Pivot for one side of a swinging spring barrel on a robot; there are two per machine, so 6,000 a year.

Measure inwards from the outer face of the fixed ear:
- 0 to 51 mm: the ear's bore, 48 mm in diameter. A pressed cap fills the first 7 mm.
- 53 to 76 mm: a sealed ball bearing in the barrel, 40 mm bore.
- 30 mm: an M10 set screw enters the bore from the side.

The barrel is already hanging in place when the pin goes in from outside, and the pin must come out the same way years later, perhaps rusted. It carries 20 kN across, at the bearing, while the barrel swings through some 40°. It must not turn or creep out.

Everything goes in from one end, so the pin has its larger diameter outside. I turn it in one chucking from 42CrMo4, which keeps both diameters concentric.

It is 68 mm long. The first 45 mm are 48 mm thick and fit the ear with 0.04 mm of play. Then it steps down to 40 mm for the bearing, with a light press, and the step sets how deep it goes. The outer end stops 8 mm below the ear's face, clear of the cap.

At the step, 20 kN acts on a lever of 11.5 mm: 230,000 / 6,280 = 37 MPa. The bearing sets the size, not the pin's strength.

A groove 12 mm wide and 3 mm deep runs all round under the set screw, so the pin needs no lining up when it goes in. The screw holds it both ways. A central M10 thread in the outer end takes a puller.

The model, in FreeCAD:

```python
"""Trunnion pin. z runs inwards from its outer end, which lies 8 mm below the ear's outer face.

EAR_IN, EAR_OUT, EAR_LOCK and SHELL_BOSS are measured outwards from the barrel's middle."""

import FreeCAD as App
import Part
from FreeCAD import Vector

PLAY = 0.04
PRESS = 0.0003  # interference of a bearing's ring, as a share of its diameter
PITCH = {3: 0.5, 4: 0.7, 5: 0.8, 6: 1, 8: 1.25, 10: 1.5, 12: 1.75, 16: 2, 20: 2.5, 24: 3}
EAR_IN = 186
EAR_OUT = 237
SHELL_BEARING = (40, 90, 23)


def spun(profile):
    """A profile of (radius, level) revolved about an axis."""
    points = [Vector(r, 0, z) for r, z in profile]
    face = Part.Face(Part.makePolygon(points + points[:1]))
    return face.revolve(Vector(0, 0, 0), Vector(0, 0, 1), 360)


def journal(size):
    """Radius of the seat for a bearing's inner ring."""
    return round(size[0] * (1 + PRESS), 2) / 2


def drilled(d, depth):
    """Diameter and depth to which a hole is drilled."""
    pitch = PITCH[d]
    return round((d - pitch) * 20) / 20, depth + 2 * pitch


def tapped(d, depth):
    """What one feature takes away, about z, with its mouth on z = 0."""
    drill_d, drill_depth = drilled(d, depth)
    thread = Part.makeCylinder(d / 2, depth)
    return thread.fuse(Part.makeCylinder(drill_d / 2, drill_depth)).removeSplitter()


EAR_LOCK = 207
SHELL_BOSS = EAR_IN - 2
PIN_SUNK = 8  # behind the spigot of the ear's cap
PIN_LENGTH, PIN_GROOVE = EAR_OUT - PIN_SUNK - SHELL_BOSS, [EAR_OUT - PIN_SUNK - EAR_LOCK + half for half in (-6, 6)]
PIN_END, PIN_R = PIN_LENGTH + SHELL_BEARING[2], 24 - PLAY / 2
TRUNNION_PIN = [(0, 0), (23.5, 0), (PIN_R, 0.5), (PIN_R, PIN_GROOVE[0]), (21, PIN_GROOVE[0]), (21, PIN_GROOVE[1]), (PIN_R, PIN_GROOVE[1]), (PIN_R, PIN_LENGTH - 1), (23, PIN_LENGTH),
                (journal(SHELL_BEARING), PIN_LENGTH), (journal(SHELL_BEARING), PIN_END - 1), (19, PIN_END), (0, PIN_END)]
blank = spun(TRUNNION_PIN)
puller = tapped(10, 16)

result = blank.cut(puller)
Part.show(result)
```
